The fixed foot of a robot arm that fork trucks move often. Heights are from the floor, x rearward from the turning axis.
- Floor: eight M24 bolts on an 850 mm circle, at ±7.5° about each 45° corner.
- Reducer on top: 380 mm across, face at 255 mm, eighteen M16 threads on a 300 mm circle, screwed from below with 33 mm grip. An 8 mm dowel at x = 110 sets its angle.
- Cable tube on the axis: 100 mm outside, 88 mm bore, from 235 mm up.
- Fifteen cables run from a connector plate to that tube. The plate's seat is at x = 618, with M6 screws at y ±350, 57 and 167 mm high.
- Cover over the cables: 220 mm up, M6 screws at x = 465 and 609, y ±389.
- Stop pin: it swings on a 22 mm pivot at x = 6, y = -388, 38 mm high, and stands up to meet a block on the turning part, whose underside is at 335 mm. It is out while the fork pockets are on.
- Everything above 268 mm but the tube, the stop pin and the reducer's core turns.
- Loads: 28 kN m tipping, 9 kN m twist, 16 kN weight.
- Foot within 1.3 × 1.0 m; 1,000 a year.

Tipping governs. On eight bolts at 425 mm radius, 28 kN m towards a corner pulls the outermost with 28 × 0.421 / 0.72 = 16 kN, which is light for M24. What matters is stiffness between bolts and reducer.

I cast it in ductile iron over cores: a low deck with 16 mm walls that rises into a round neck. Diagonal ribs, 20 mm thick, run from the neck to four solid feet, which leave 74 mm of iron under the bolt heads. The roof of the neck is 35 mm thick and gives the reducer's screws their 33 mm grip after spot-facing.

The inside stays hollow, so the cables run under the deck and up the middle, where no truck can catch them. The rear bay is open below and drains. Reducer recess, tube bore and screw faces are machined from both sides. An M24 thread in the deck takes a lifting eye.

The part in build123d (millimetres):

```python
"""Base."""

import math
from collections import namedtuple
from dataclasses import dataclass
from functools import cache
from build123d import *

DRAFT = 1.5
LEAD_IN = 0.8
PLAY, MILLED_PLAY = 0.04, 0.12  # a pilot is this much under a bored or ground seat, and under a milled one
ZERO_MARK = (4, 3)  # two of these dots face each other across a joint that stands at zero
BASE_HALF, BASE_NOSE, BASE_HEEL, BASE_TAIL = 428, -422, 665, 742
DECK_Z, BOX_Z, NECK_Z, FOOT_Z = 105, 220, 260, 76
BASE_WALL = 16
DECK = [(BASE_NOSE, -BASE_HALF, 280), (520, -BASE_HALF, 45), (520, BASE_HALF, 45), (BASE_NOSE, BASE_HALF, 280)]
REAR_BOX = [(800, BASE_HALF, 25), (324, BASE_HALF, 22), (324, 372, 22), (432, 320, 40)]
NECK = [(0, 90), (392, 90), (392, 103), (268, 132, 12), (258, 152, 10), (238, 156, 8), (230, 178, 10), (208, 183, 14), (205, NECK_Z, 4), (0, NECK_Z)]
NECK_ROOM = [(0, 0), (380, 0), (378, 92, 2), (255, 118, 20), (188, 172, 20), (186, 220, 10), (0, 220)]
FRONT_RECESS = [(-125, -470, 14), (-150, -345, 25), (-245, -275, 120), (-322, -190, 25), (-440, -262, 14), (-400, -470, 14)]
REAR_RECESS = [(100, -470, 14), (322, -470, 14), (322, -365, 14), (400, -310, 20), (392, -200, 25), (305, -195, 30), (135, -360, 30)]
NOSE_RECESS = [(-460, -55, 14), (-345, -45, 20), (-345, 45, 20), (-460, 55, 14)]
FLOOR_BOLT_R, FLOOR_BOLT_SPREAD, FLOOR_HOLE = 425, 7.5, 28  # M24 floor bolts
SKIRT_NOTCH = [(250, -5), (378, -5), (362, 12, 8), (266, 12, 8)]
SKIRT_NOTCH_DEPTH = 2 * BASE_WALL  # through each side wall only: the feet behind it stand on the floor
PIN_BLOCK, PIN_POCKET, PIN_Y, PIN_Z = (212, 74), (172, 44), -388, 128  # pocket for the stop pin of axis 1
PIN_PIVOT, PIN_SLOT, PIN_SLOT_W = (6, 38), [(-82, 104, 4), (-26, 18, 14), (38, 18, 14), (82, 104, 4)], 28  # the pin swings in this slot
BAY_X, BAY_HALF, BAR_X, BAR_Z = 468, 378, 660, 185  # cable bay and the bar across its rear
CONNECTOR_X, CONNECTOR_Z, CONNECTOR_PLATE = 618, 112, (740, 215, 5)  # it props the rear edge of the cover
BASE_COVER_X, BASE_COVER = 537, (178, 796, 2)
LIFT_HOLE, DECK_BOSS = (373, 172), (328, -98, DECK_Z + 22)
LIFT_THREAD, DECK_BOSS_DEPTH = (24, 41), 60  # for the 36 mm shank of a lifting eye DIN 580 M24
LEVELLING_SEAT, GAUGE_HOLE_R = (38, 2), 447  # round the rear levelling threads, and beside the front ones
MARK_POST, MARK_POST_AT = (24, 24, 250), (290, -37)  # for the zero mark of axis 1: sizes, and radius and angle
CABLE_TUBE = (100, 88, 235, 458)  # outside, bore, from, to
FRAME_Z = 370
TERMINAL = (8.5, 1.7, 15.75, 4.8)
Reducer = namedtuple("Reducer", "flange flange_t body back carrier out ratio o_ring")
REDUCER_1 = Reducer(596, 102, 520, 12, 380, 115, 36, 525)


def polar(r, angle, about=(0, 0)):
    return about[0] + r * math.cos(math.radians(angle)), about[1] + r * math.sin(math.radians(angle))


def bearing_to(a, b):
    return math.degrees(math.atan2(b[1] - a[1], b[0] - a[0]))


def circle_of(d, count, start=0):
    return [polar(d / 2, start + 360 * k / count) for k in range(count)]


def four(x, y):
    return [(x, y), (-x, y), (-x, -y), (x, -y)]


def looking(x_dir, z_dir):
    return lambda x=0, y=0, z=0: Plane((x, y, z), x_dir, z_dir)


top, under = looking((1, 0, 0), (0, 0, 1)), looking((1, 0, 0), (0, 0, -1))
near, far = looking((1, 0, 0), (0, -1, 0)), looking((1, 0, 0), (0, 1, 0))
rear = looking((0, 1, 0), (1, 0, 0))


def on(plane, at=(0, 0), rise=0, turn=0):
    """A plane parallel to another, moved and turned within it."""
    return Plane(plane.location * Pos(*at, rise) * Rot(0, 0, turn))


def radial(r, angle, z=0):
    return Plane((*polar(r, angle), z), (0, 0, 1), (*polar(1, angle), 0))


def flipped(plane):
    return Plane(plane.origin, plane.x_dir, -plane.z_dir)


def both_sides(half):
    """Corners above the x axis, completed by their mirror image."""
    return [*half, *((x, -y, r) for x, y, r in reversed(half) if y)]


def rounded(corners):
    """An outline as the circles that it runs round, anticlockwise; a hollow corner's radius is negative."""
    if sum(a[0] * b[1] - a[1] * b[0] for a, b in zip(corners, [*corners[1:], corners[0]])) < 0:
        corners = corners[::-1]
    circles = []
    for before, corner, after in zip([corners[-1], *corners], corners, [*corners[1:], corners[0]]):
        at, r = Vector(corner[:2]), corner[2] if len(corner) > 2 else 0
        a, b = (Vector(before[:2]) - at).normalized(), (Vector(after[:2]) - at).normalized()
        centre = at + (a + b) * (r / abs(a.cross(b).Z)) if r else at
        circles.append((centre.X, centre.Y, math.copysign(r, b.cross(a).Z)))
    return circles


def oblong(w, h, r, at=(0, 0)):
    if 2 * r == h:
        return [(at[0] + s * (w - h) / 2, at[1], r) for s in (1, -1)]
    return [(at[0] + x, at[1] + y, r) for x, y in four(w / 2 - r, h / 2 - r)]


def disc(d, at=(0, 0)):
    return [(*at, d / 2)]


def grown(outline, by):
    return [(x, y, r + by) for x, y, r in outline]


def arcs(outline):
    """Start, middle, end and radius of each arc of an outline; straight lines join them."""
    normals = [bearing_to(a, b) - math.degrees(math.acos((a[2] - b[2]) / math.dist(a[:2], b[:2]))) for a, b in zip(outline, [*outline[1:], outline[0]])]
    found = []
    for (x, y, r), start, end in zip(outline, [normals[-1], *normals], normals):
        sweep = (end - start) % 360 if r > 0 else -((start - end) % 360)
        found.append((*(polar(r, start + sweep * f, (x, y)) for f in (0, 0.5, 1)), r))
    return found


def sketch(outline):
    with BuildSketch() as drawn:
        if len(outline) == 1:
            with Locations(outline[0][:2]):
                Circle(outline[0][2])
        else:
            with BuildLine():
                bends = arcs(outline)
                for (start, middle, end, r), following in zip(bends, [*bends[1:], bends[0]]):
                    if r:
                        ThreePointArc(start, middle, end)
                    Line(end, following[0])
            make_face()
    face = drawn.face()
    return face if face.normal_at().Z > 0 else -face


def pad(outline, plane, height, edge=0, draft=DRAFT):
    """An outline raised from a plane (sunk, if the height is negative) with draft and a rounded edge."""
    face = plane * (sketch(outline) if height > 0 else -sketch(outline))
    with BuildPart() as raised:
        extrude(face, abs(height), taper=draft)
        if edge:
            fillet(raised.faces().sort_by(Axis(plane.origin, face.normal_at()))[-1].edges(), edge)
    return raised.part


def prism(outline, plane, height, edge=0):
    return pad(outline, plane, height, edge, 0)


def turned(profile, plane=Plane.XY):
    """A profile revolved about the plane's normal."""
    with BuildPart() as body:
        revolve(plane.location * (Plane.XZ * sketch(rounded(profile))), Axis(plane.origin, plane.z_dir))
    return body.part


def boss(d, plane, depth, edge=3):
    """A round boss whose face lies in the plane."""
    return turned([(0, 0), (d / 2, 0, edge), (d / 2 + depth / 10, -depth), (0, -depth)], plane)


def remove(*solids):
    add(list(solids), mode=Mode.SUBTRACT)


def blend(part, r):
    """Fillets the seam that the last feature made."""
    fillet(part.edges(Select.NEW), r)


PITCH = {3: 0.5, 4: 0.7, 5: 0.8, 6: 1, 8: 1.25, 10: 1.5, 12: 1.75, 16: 2, 20: 2.5, 24: 3}
CLEARANCE = {3: 3.4, 4: 4.5, 5: 5.5, 6: 6.6, 8: 9, 10: 11, 12: 13.5, 16: 17.5, 20: 22}
HEAD = {3: (5.5, 2.5), 4: (7, 3), 5: (8.5, 4), 6: (10, 5), 8: (13, 6), 10: (16, 8), 12: (18, 10), 16: (24, 14), 20: (30, 17)}  # ISO 4762: head, key
DRILL_POINT, JOBBER_POINT = 0.18, 0.3  # height of a 140 and of a 118 degree point, in diameters
CENTRE = ((0, 0),)


@dataclass
class Holes:
    """Holes below a plane: drilled, tapped to a depth or reamed, with a counterbore (diameter, height) above it."""
    name: str
    plane: Plane
    points: list
    d: float
    depth: float
    thread: float = 0
    pitch: float = 0
    reamed: bool = False
    counterbore: tuple = ()
    point: float = DRILL_POINT

    @property
    def drill(self):
        return round(self.d - self.pitch + 0.01, 1) if self.thread else round(self.d - (0.2 if self.d < 13 else 0.5), 1) if self.reamed else self.d

    @property
    def drill_depth(self):
        return self.depth + 2 * self.reamed

    def solids(self):
        r, full = self.drill / 2, self.thread or self.reamed * self.depth
        mouth = [(0, self.counterbore[1]), (self.counterbore[0] / 2, self.counterbore[1]), (self.counterbore[0] / 2, 0)] if self.counterbore else [(0, 0)]
        sized = [(self.d / 2, 0), (self.d / 2, -full), (r, -full)] if full else [(r, 0)]
        tool = turned([*mouth, *sized, (r, -self.drill_depth), (0, -self.drill_depth - self.point * self.drill)])
        return [on(self.plane, at).location * tool for at in self.points]


def tapped(name, plane, points, d, thread, pitch=0, counterbore=()):
    pitch = pitch or PITCH[d]
    return Holes(name, plane, points, d, thread + math.ceil(2 * pitch), thread, pitch, counterbore=counterbore)


@dataclass
class Seat:
    """A bore below a plane, in steps (diameter, depth), each with a lead-in."""
    name: str
    plane: Plane
    steps: list

    def solids(self):
        profile, level = [(0, 0)], 0
        for d, depth in self.steps:
            profile += [(d / 2 + LEAD_IN, -level), (d / 2, -level - LEAD_IN), (d / 2, -depth)]
            level = depth
        return [turned([*profile, (0, -level)], self.plane)]


@dataclass
class Pocket:
    """An oblong (length, width, corner radius) milled below a plane."""
    name: str
    plane: Plane
    size: tuple
    depth: float

    def solids(self):
        return [prism(oblong(*self.size), self.plane, -self.depth)]


def zero_mark(plane):
    return Holes("zero mark", plane, CENTRE, *ZERO_MARK, point=JOBBER_POINT)


@dataclass
class Bolting:
    """Socket screws of class 12.9, set with thread-locker, through a grip into tapped holes. Its plane is the joint face, and looks toward the heads."""
    name: str
    d: int
    length: int
    grip: float
    points: list
    dowel: tuple = ()
    slot: str = ""  # the piece, "tapped" or "clear", in which the dowel enters a radial slot; it is pressed into the other

    def dowel_hole(self, plane, side):
        if side == self.slot:
            return [Pocket(f"{self.name} dowel slot", on(plane, self.dowel), DOWEL_SLOT, DOWEL[1] / 2 + 1)]
        sliding = side == "clear" and not self.slot
        return [Holes(f"{self.name} dowel", plane, [self.dowel], DOWEL[0] + 0.02 * sliding, DOWEL[1] / 2 + sliding, reamed=True)] if self.dowel else []

    def tapped(self, plane=Plane.XY, through=0):
        return [tapped(f"{self.name} threads", plane, self.points, self.d, through or math.ceil(self.length - self.grip + 1.5 * PITCH[self.d])), *self.dowel_hole(plane, "tapped")]

    def clear(self, plane=Plane.XY, sunk=0):
        counterbore = (math.ceil(HEAD[self.d][0] * 1.08), sunk) if sunk else ()
        return [Holes(f"{self.name} holes", plane.offset(self.grip), self.points, CLEARANCE[self.d], self.grip + 0.5, counterbore=counterbore), *self.dowel_hole(flipped(plane), "clear")]

    def threads(self, plane=Plane.XY):
        depth = self.tapped()[0].thread
        return [{"male": False, "d": self.d, "pitch": PITCH[self.d], "from": on(plane, at).origin, "to": on(plane, at, -depth).origin} for at in self.points]


def milled(pilot):
    """The milled seat for a bought unit's pilot."""
    return pilot - PLAY + MILLED_PLAY


def machine(features):
    if features:
        remove(*(solid for feature in features for solid in feature.solids()))


BASE_SEAT = under(z=FRAME_Z - REDUCER_1.out)
BASE_COVER_FACE, CONNECTOR_FACE = top(BASE_COVER_X, 0, BOX_Z), rear(CONNECTOR_X, 0, CONNECTOR_Z)
BASE_EARTH = rear(BAY_X - 14, -230, 150)
DOWEL = (8, 20)
DOWEL_SLOT = (10, 8.06, 4.03)  # the recess centres the reducer, and its dowel only sets the angle
BASE_BOLTS = Bolting("reducer 1 carrier", 16, 60, 33, circle_of(300, 18, 10), (110, 0), "clear")
BASE_COVER_BOLTS = Bolting("base cover", 6, 12, BASE_COVER[2], four(72, 389))
CONNECTOR_PLATE_BOLTS = Bolting("connector plate", 6, 16, CONNECTOR_PLATE[2], four(350, 55))
EARTH_BOLT = Bolting("earth screw", 5, 12, TERMINAL[1], CENTRE)
FLOOR_BOLTS = [polar(FLOOR_BOLT_R, corner + side * FLOOR_BOLT_SPREAD) for corner in (45, 135, 225, 315) for side in (-1, 1)]


def mirrored(corners):
    return [corners, [(x, -y, r) for x, y, r in corners]]


def base_box():
    """The raised rear of the base, which leans out over its heel."""
    with BuildPart() as box:
        add(pad(rounded(both_sides(REAR_BOX)), top(), BOX_Z))
        split(bisect_by=Plane((BASE_HEEL, 0, 0), z_dir=(-BOX_Z, 0, BASE_TAIL - BASE_HEEL)))
        fillet([e for e in box.faces().sort_by(Axis.X)[-1].edges() if abs(e.center().Y) > 1], 20)
        fillet(box.faces().sort_by(Axis.Z)[-1].edges(), 12)
    return box.part


def base_room():
    """The hollow under the deck, with its ribs and the feet under the floor bolts"""
    with BuildPart() as room:
        add(pad(grown(rounded(DECK), -BASE_WALL), top(), DECK_Z - BASE_WALL, 10))
        add(turned(NECK_ROOM))
        remove(prism(oblong(*PIN_BLOCK, 16, (0, PIN_Y)), top(z=FOOT_Z), 30), pad(disc(50), top(*DECK_BOSS), -DECK_BOSS_DEPTH, 5))
        remove(prism(grown(rounded(PIN_SLOT), 12), near(y=PIN_Y + PIN_SLOT_W / 2 + BASE_WALL), 66))
        for corners in (*mirrored(FRONT_RECESS), *mirrored(REAR_RECESS), NOSE_RECESS):
            remove(prism(grown(rounded(corners), BASE_WALL + 5), top(z=FOOT_Z - BASE_WALL), 100))
        for angle in (45, 135, 225, 315):
            remove(prism(oblong(168, 52, 26), on(top(), polar(FLOOR_BOLT_R - 4, angle), turn=angle + 90), DECK_Z))
            remove(prism(oblong(250, 20, 10, (300, 0)), on(top(z=12), turn=angle), BOX_Z))
    return room.part


@cache
def base_casting():
    with BuildPart() as base:
        add(pad(rounded(DECK), top(), DECK_Z, 18))
        add(turned(NECK))
        for corners in (*mirrored(FRONT_RECESS), *mirrored(REAR_RECESS), NOSE_RECESS):
            remove(pad(grown(rounded(corners), 10), top(z=FOOT_Z + 60), -60, 8, 10))
        add(base_box())
        add(pad(oblong(*PIN_BLOCK, 16, (0, PIN_Y)), top(z=60), PIN_Z - 60, 7))
        add(pad(oblong(72, 70, 12, (-10, PIN_Y + 55)), top(z=95), PIN_Z - 99, 6))
        blend(base, 6)
        remove(pad(oblong(*PIN_POCKET, 14, (0, PIN_Y)), top(z=PIN_Z), -38, 5))
        add(boss(56, top(*DECK_BOSS), 34, 3))
        blend(base, 3)
        add(pad(oblong(*MARK_POST[:2], 6, (MARK_POST_AT[0], 0)), on(top(z=DECK_Z), turn=MARK_POST_AT[1]), MARK_POST[2] - DECK_Z, 2, 1))
        blend(base, 6)
        remove(base_room(), prism(rounded(PIN_SLOT), near(y=PIN_Y + PIN_SLOT_W / 2), PIN_SLOT_W))
        # The cable bay is open above, below and behind; two webs carry the connector plate.
        remove(prism(oblong(CONNECTOR_X - 20 - BAY_X, 2 * BAY_HALF, 14, ((CONNECTOR_X - 20 + BAY_X) / 2, 0)), top(), BOX_Z))
        remove(prism(rounded([(BAY_X - 22, -30, 14), (CONNECTOR_X - 24, -30, 14), (CONNECTOR_X - 24, BOX_Z - 24, 14), (BAY_X - 22, BOX_Z - 24, 14)]), near(y=BASE_HALF - 22), 2 * BASE_HALF - 44))
        remove(*(prism(oblong(84, 38, 14, (BAY_X - 50, y)), top(z=DECK_Z - 10), BOX_Z - DECK_Z - 18, 8) for y in (2 - BAY_HALF, BAY_HALF - 2)))
        remove(prism(oblong(80, 2 * BAY_HALF - 90, 5, (CONNECTOR_X - 10, 0)), top(), BOX_Z))
        remove(prism(rounded([(CONNECTOR_X, -5), (800, -5), (800, BAR_Z), (BAR_X, BAR_Z, 8), (BAR_X, BOX_Z + 5), (CONNECTOR_X, BOX_Z + 5)]), near(y=BAY_HALF), 2 * BAY_HALF))
        remove(*(prism(rounded(SKIRT_NOTCH), near(y=side * (BASE_HALF + 5)), side * SKIRT_NOTCH_DEPTH) for side in (-1, 1)))
        add(boss(24, BASE_EARTH, 12))
    return base.part


BASE_CUTS = [
    Seat("reducer seat", top(z=NECK_Z), [(milled(REDUCER_1.carrier), NECK_Z - BASE_SEAT.origin.Z), (CABLE_TUBE[0], NECK_Z - CABLE_TUBE[2]), (CABLE_TUBE[1], 42)]),
    *BASE_BOLTS.clear(BASE_SEAT, 4),
    Holes("floor bolt holes", top(z=FOOT_Z - 2), FLOOR_BOLTS, FLOOR_HOLE, FOOT_Z - 1.5, counterbore=(50, 3)),
    tapped("front levelling threads", top(z=FOOT_Z), [polar(FLOOR_BOLT_R, angle) for angle in (135, 225)], 12, 24),
    tapped("rear levelling threads", top(z=FOOT_Z - LEVELLING_SEAT[1]), [polar(FLOOR_BOLT_R, angle) for angle in (45, 315)], 12, 24, counterbore=LEVELLING_SEAT),
    Holes("gauge holes", top(z=FOOT_Z), [polar(GAUGE_HOLE_R, angle) for angle in (135, 225)], 10, 12),
    tapped("rear lifting thread", top(*DECK_BOSS), CENTRE, *LIFT_THREAD),
    *BASE_COVER_BOLTS.tapped(BASE_COVER_FACE),
    *EARTH_BOLT.tapped(BASE_EARTH),
    *CONNECTOR_PLATE_BOLTS.tapped(CONNECTOR_FACE),
    *(Holes("lifting recess", side(LIFT_HOLE[0], y, LIFT_HOLE[1]), CENTRE, 25, 22, point=JOBBER_POINT) for side, y in ((near, -BASE_HALF), (far, BASE_HALF))),
    Holes("stop pin pivot", near(y=-BASE_HALF), [PIN_PIVOT], 22, 72),
    tapped("pin cover thread", top(-30, -338, PIN_Z - 4), CENTRE, 8, 12),
    zero_mark(radial(MARK_POST_AT[0] + MARK_POST[0] / 2 - 2, MARK_POST_AT[1], MARK_POST[2] - 10)),
    Holes("side holes", near(y=-BASE_HALF), [(26, 52), (6, 11), (613, 76)], 6, 14),
]
blank = base_casting()
features = BASE_CUTS

with BuildPart() as piece:
    add(blank)
    machine(features)

result = piece.part
```
